This part carries one wheel of a 70 kg outdoor robot and turns it. Datum: the wheel's seating face, z = 0, with z pointing outward along the axle.
- Wheel: a disc 10 mm thick with a 20 mm centring bore and six 6.6 mm holes on a 44 mm circle, for M6 screws from outside.
- Bearings: two sealed 6004 (20 x 42 x 12), side by side from z = -38 to -14. The part must stay put in their inner rings.
- Their carrier's outer face is at z = -9.
- Drive: a joint yoke with a 14 mm bore from z = -56.3 to -41.5, and a 5 x 5 x 14 key.
- Torque: 35 N m at the peak.
- Side force: 140 N at the tread, 140 mm from the axis; shocks reach three times that.
- Rain, grit and road salt.
- 600 a year.

Everything here is concentric, so I turn it from bar in one piece. The drive end is only 14 mm thick: 35 N m gives 35,000 / 539 = 65 MPa there, before the notch of the key seat. A shock from the side bends the 20 mm journal with 3 x 140 x 0.14 = 59 N m, or 75 MPa. 42CrMo4 carries both with room for fatigue, and zinc plating keeps rust off.

A 26 mm shoulder stops the outer bearing at z = -14. A circlip groove just inboard of the inner bearing, at z = -38, holds the hub in. The journal is 0.012 over size for a press fit; the drive end is 0.03 under, so that the yoke slides on. Zinc 0.008 thick adds 0.016 to a diameter. The drive end still slides with the 0.014 that is left, but the journal's press would grow to 0.028 and take up the bearings' play. So the journal is ground to 20.012 after plating, and greased where it then lies bare beside the circlip.

The flange is 58 mm across and 8 thick, which leaves 1 mm to the carrier and gives the six M6 threads eight turns. A pilot 20 mm across and 9 long centres the wheel before its screws go in. The key seat is open at the end.

The part in CadQuery (millimetres):

```python
"""Hub. Along z, with the wheel's seat at z = 0."""

import cadquery as cq

TRACK = 540
TYRE_D = 280
RIM_HALF = 37
DISC_T = 10
SPOKES = 6
BOLT_CIRCLE = 44
HUB_PILOT = 20
WHEEL_X = TRACK / 2
AXLE_Z = TYRE_D / 2
DISC_Z = RIM_HALF - DISC_T
GEAR_SHAFT = 14
OUTER_CROSS = (227, AXLE_Z)
YOKE_L = 28.5
YOKE_BORE_L = 14.8
KEY_W, KEY_L, KEY_SEAT = 5, 14, 3  # DIN 6885 for a 14 mm shaft
HUB_BEARING = (20, 42, 12)
HUB_SEAT_X = 259
HUB_FLANGE_D, HUB_FLANGE_T = 58, 8
HUB_FACE = WHEEL_X + DISC_Z
PRESS, SLIP = 0.012, 0.03  # on a shaft's diameter

HUB_END = OUTER_CROSS[0] + YOKE_L - YOKE_BORE_L - HUB_FACE
HUB_KEY_Z = HUB_END + YOKE_BORE_L / 2

bore, _, width = HUB_BEARING
seat, neck, end = HUB_SEAT_X - HUB_FACE, HUB_END + YOKE_BORE_L, HUB_END
journal, stub, pilot = (bore + PRESS) / 2, (GEAR_SHAFT - SLIP) / 2, HUB_PILOT / 2 - 0.03
shoulder = seat + 2 * width

hub = (
    cq.Workplane("XZ")
    .moveTo(0, end)
    .lineTo(stub - 0.5, end)
    .lineTo(stub, end + 0.5)
    .lineTo(stub, neck - 0.4)
    .tangentArcPoint((stub + 0.4, neck), relative=False)
    .lineTo(journal - 0.5, neck)
    .lineTo(journal, neck + 0.5)
    .lineTo(journal, seat - 1.4)
    .lineTo(9.5, seat - 1.4)  # DIN 471 for 20
    .lineTo(9.5, seat - 0.1)
    .lineTo(journal, seat - 0.1)
    .lineTo(journal, shoulder - 0.4)
    .tangentArcPoint((journal + 0.4, shoulder), relative=False)
    .lineTo(13, shoulder)
    .lineTo(13, -HUB_FLANGE_T - 2)
    .tangentArcPoint((15, -HUB_FLANGE_T), relative=False)
    .lineTo(HUB_FLANGE_D / 2 - 0.5, -HUB_FLANGE_T)
    .lineTo(HUB_FLANGE_D / 2, 0.5 - HUB_FLANGE_T)
    .lineTo(HUB_FLANGE_D / 2, -0.5)
    .lineTo(HUB_FLANGE_D / 2 - 0.5, 0)
    .lineTo(pilot + 0.4, 0)
    .tangentArcPoint((pilot, 0.4), relative=False)
    .lineTo(pilot, DISC_T - 2)
    .lineTo(pilot - 1, DISC_T - 1)
    .lineTo(0, DISC_T - 1)
    .close()
    .revolve(360, (0, 0, 0), (0, 1, 0))
)

bolt_holes = (
    cq.Workplane("XY")
    .polarArray(BOLT_CIRCLE / 2, 30, 360, SPOKES)
    .circle(6 / 2)
    .extrude(-HUB_FLANGE_T)
)

keyway = (
    cq.Workplane("YZ")
    .workplane(offset=GEAR_SHAFT / 2 - KEY_SEAT)
    .center(0, HUB_KEY_Z - 2)
    .slot2D(KEY_L + 4, KEY_W, 90)
    .extrude(GEAR_SHAFT / 2 + KEY_SEAT)
)  # open at the end

result = hub.cut(bolt_holes).cut(keyway)
```
